Users of a laboratory shaker fasten a clamp platform into its tray by hand, with four of these.

Datum: outer face of the tray's rim, on the hole's axis.
- The rim is 2.5 mm thick. An M5 x 0.8 nut is pressed in from inside, and its thread runs from 1.6 to 4.5 mm in. The hole round it is 6.4 mm.
- The platform's edge is 6.5 mm in. The part must reach at least 14 mm in, but not beyond 18 mm.
- It must stop firmly against the rim without jamming in the thread.
- Fingers tighten it to 400 N mm, often in wet gloves.
- The rim's top edge is 7.5 mm above the axis; stay below it.
- Outside, no more than 12 mm may stand out.
- It meets detergent and 70% ethanol.
- 4,000 a year.

This is a small round part with a thread, so it is turned from bar. C360 brass cuts cleanly, and nickel plating protects it from the cleaning agents.

The thread is M5 and the shank 16 mm long, with a tapered tip to find the nut. Next to the head, a relief 3.8 mm across and 1.6 mm long ends just where the nut's thread begins, so the collar meets the rim before the thread can jam. At 400 N mm the relief sees 16 x 400 / (π x 3.8³) = 37 MPa in torsion, which brass takes easily.

The collar is 10.5 mm across and 2 mm thick, so it bridges the 6.4 mm hole and bears on the rim itself. Beyond it a waist narrows to 6 mm and gives fingertips room behind the head. The head is 12 mm across and 4.5 mm long, with 40 straight knurl grooves for wet gloves. It stays 1.5 mm below the rim's top, and the whole stands out by 10 mm.

The model, in build123d:

```python
"""Thumbscrew."""

from build123d import *

UP = (Align.CENTER, Align.CENTER, Align.MIN)
THUMB_D = 5
THUMB_L = 16
THUMB_HEAD_D = 12
THUMB_HEAD_T = 4.5
THUMB_WAIST = 3.5
THUMB_COLLAR_D, THUMB_COLLAR_T, THUMB_NECK_D, THUMB_RELIEF_D, THUMB_RELIEF_L = 10.5, 2, 6, 3.8, 1.6


def turned(*points):
    """A solid of revolution about z from its (radius, z) outline."""
    with BuildPart() as solid:
        with BuildSketch(Plane.XZ):
            Polygon(*points, align=None)
        revolve(axis=Axis.Z)
    return solid.part


head = THUMB_COLLAR_T + THUMB_WAIST
with BuildPart() as screw:
    add(turned((0, -THUMB_L), (THUMB_D / 2 - 0.6, -THUMB_L), (THUMB_D / 2, 0.6 - THUMB_L), (THUMB_D / 2, -THUMB_RELIEF_L), (THUMB_RELIEF_D / 2, -THUMB_RELIEF_L),
               (THUMB_RELIEF_D / 2, 0), (THUMB_COLLAR_D / 2, 0), (THUMB_COLLAR_D / 2, head), (0, head)))
    with Locations((0, 0, head)):
        Cylinder(THUMB_HEAD_D / 2, THUMB_HEAD_T, align=UP)
    chamfer(screw.edges().sort_by(Axis.Z)[-1], 0.4)
    with BuildSketch(Plane.XZ), Locations((THUMB_HEAD_D / 2, (THUMB_COLLAR_T + head) / 2)):  # the waist
        SlotOverall(THUMB_HEAD_D - THUMB_NECK_D, THUMB_WAIST)
    revolve(axis=Axis.Z, mode=Mode.SUBTRACT)
    with Locations((0, 0, head)), PolarLocations(THUMB_HEAD_D / 2, 40):  # straight knurl
        Box(0.3, 0.3, THUMB_HEAD_T, rotation=(0, 0, 45), align=UP, mode=Mode.SUBTRACT)

result = screw.part
```
